Fitters want somewhere on the back of our oil mist collector to fix the pipes and ducts that run past it. Design a small support for that, one per cabinet, 400 a year.

It mounts on the flat back wall, which is 2.5 mm steel sheet. Two holes for M6 bolts are 150 mm apart, 16 mm above the cabinet's lower edge. The lowest 5 mm of the wall curves away into a bend. The nuts are reached from inside through the door, and the bolts from behind the cabinet. To keep the unit within its 900 mm floor plan, nothing may stand more than 138 mm out from the wall.

Customers' loads are not known, so tell us what load you checked. Expect oil mist, coolant drips and knocks from passing pipes.

A plain length of channel gives a fitter two free edges to clamp to. With flanges deeper than its web it is no stock section, so it is cut from 2.5 mm sheet, holes included, and bent in a U-die. That forms both flanges at once; on a plain brake punch the first would be in the way of the second. The program draws the corners square. Bent with a 2.5 mm inside radius, they leave 22 mm of flat web for the bolt heads. It is S235, 50 x 32 mm with 2.5 mm walls, powder coated black.

The web lies against the cabinet and the open side faces out, so a socket reaches the bolts between the flanges, which are 27 mm apart. The flanges stand 50 mm out, well inside the 138 mm allowed. A pipe clamp can grip either edge, or the fitter can drill the flange for a strap.

The length is 205 mm, which leaves 27.5 mm beyond each bolt. The 6.6 mm holes are at mid-height, so the lower edge is level with the cabinet's.

I checked 100 N at the outer edge. The channel tips about the start of the wall's bend, 11 mm below the bolts. With the load at mid-length that gives 100 x 50 / 11 / 2 = 227 N per bolt. With it at one end, the channel twists and the nearer bolt takes most of the pull, at worst all of it: 100 x 50 / 11 = 455 N, which is still little for an M6.

CAD program (CadQuery, mm):

```python
"""Shelf."""

import cadquery as cq

WALL = 2.5
SHELF_L = 205
SHELF_H = 32
SHELF_OUT = 50
SHELF_BOLT_PITCH = 150
SHELF_BOLT_UP = 16
CLEAR = {3: 3.4, 4: 4.5, 5: 5.5, 6: 6.6, 8: 9, 10: 11}
SIDES = (-1, 1)

shelf = (
    cq.Workplane("XZ")
    .polyline(
        [
            (-SHELF_OUT, 0),
            (0, 0),
            (0, SHELF_H),
            (-SHELF_OUT, SHELF_H),
            (-SHELF_OUT, SHELF_H - WALL),
            (-WALL, SHELF_H - WALL),
            (-WALL, WALL),
            (-SHELF_OUT, WALL),
        ]
    )
    .close()
    .extrude(SHELF_L / 2, both=True)
    .copyWorkplane(cq.Workplane("YZ"))
    .pushPoints([(side * SHELF_BOLT_PITCH / 2, SHELF_BOLT_UP) for side in SIDES])
    .circle(CLEAR[6] / 2)
    .cutBlind(-2 * WALL)
)

result = shelf
```
